A test machine grips the lower of two vertebrae between four posts; this part carries the posts. Zero is the top of the pedestal underneath, a 64 mm round with a central spigot 24.96 mm across and 3 mm high. Four M6 screws come up through the pedestal on a radius of 21 mm, at 45° to the posts, and stand 10 mm above it.

The posts lie on a radius of 31 mm, 90° apart. Each has a pin 9.03 mm across and 8 mm long for a 9 H7 hole, below a shoulder 11 mm across. They have to be replaceable. The specimen is pushed or pulled with 400 N, about 100 N a post when pulled. It drips saline, and the part is taken off for cleaning. Just one is made.

Saline rules out plain steel, and the threads are used again at every cleaning. Brass C360 doesn't rust, cuts cleanly and makes a good thread, so I turn a disc from it.

The screws stand 10 mm above the pedestal, so 11 mm of thickness uses all their thread and keeps their ends below the face on which the specimen sits. A recess, 25 mm across and 3.5 mm deep, drops over the spigot and centres the part with 0.04 mm of play.

The posts' shoulders reach a radius of 36.5 mm. A diameter of 78 mm supports them fully inside the 1 mm edge break and leaves 3.5 mm of wall outside the 9 mm holes for the press fit. Those holes go right through: the pins fill 8 of the 11 mm, so a worn post can be driven out from below.

The part in build123d (millimetres):

```python
"""Lower holder."""

import math
from build123d import *

M6 = (6, 1)
EDGE = 0.5  # room over the spigot; also the edge break where collar() is given no other
PILOT_D, PILOT = 25, 3  # the recess's diameter, and the height of the pedestal's spigot
PEDESTAL_SCREW_R = 21
LOWER_HOLDER_D = 78
HOLDER_T = 11
POST_R = 31
POST_PIN_D = 9


def polar(radius, angle, z=0.0):
    return Vector(radius * math.cos(math.radians(angle)), radius * math.sin(math.radians(angle)), z)


QUARTERS = (0, 90, 180, 270)
PEDESTAL_SCREWS = [tuple(polar(PEDESTAL_SCREW_R, a + 45))[:2] for a in QUARTERS]
POSTS = [tuple(polar(POST_R, a))[:2] for a in QUARTERS]
UP = (Align.CENTER, Align.CENTER, Align.MIN)


def half_section(outline):
    """The sketch of a turned shape from its (radius, z) outline, closed along the axis."""
    ends = [(0, z) for r, z in (outline[-1], outline[0]) if r]
    with BuildSketch(Plane.XZ) as section:
        with BuildLine():
            Polyline(*outline, *ends, close=True)
        make_face()
    return section.sketch


def collar(d, z0, z1, edge=EDGE):
    """Outline of a round between two faces, both edges broken."""
    return [(d / 2 - edge, z0), (d / 2, z0 + edge), (d / 2, z1 - edge), (d / 2 - edge, z1)]


LOWER_HOLDER_OUTLINE = collar(LOWER_HOLDER_D, 0, HOLDER_T, 1)

with BuildPart() as holder:
    revolve(half_section(LOWER_HOLDER_OUTLINE), Axis.Z)
    Cylinder(PILOT_D / 2, PILOT + EDGE, align=UP, mode=Mode.SUBTRACT)
    with Locations(*PEDESTAL_SCREWS):
        Hole(M6[0] / 2)
    with Locations(*POSTS):
        Hole(POST_PIN_D / 2)

result = holder.part
```
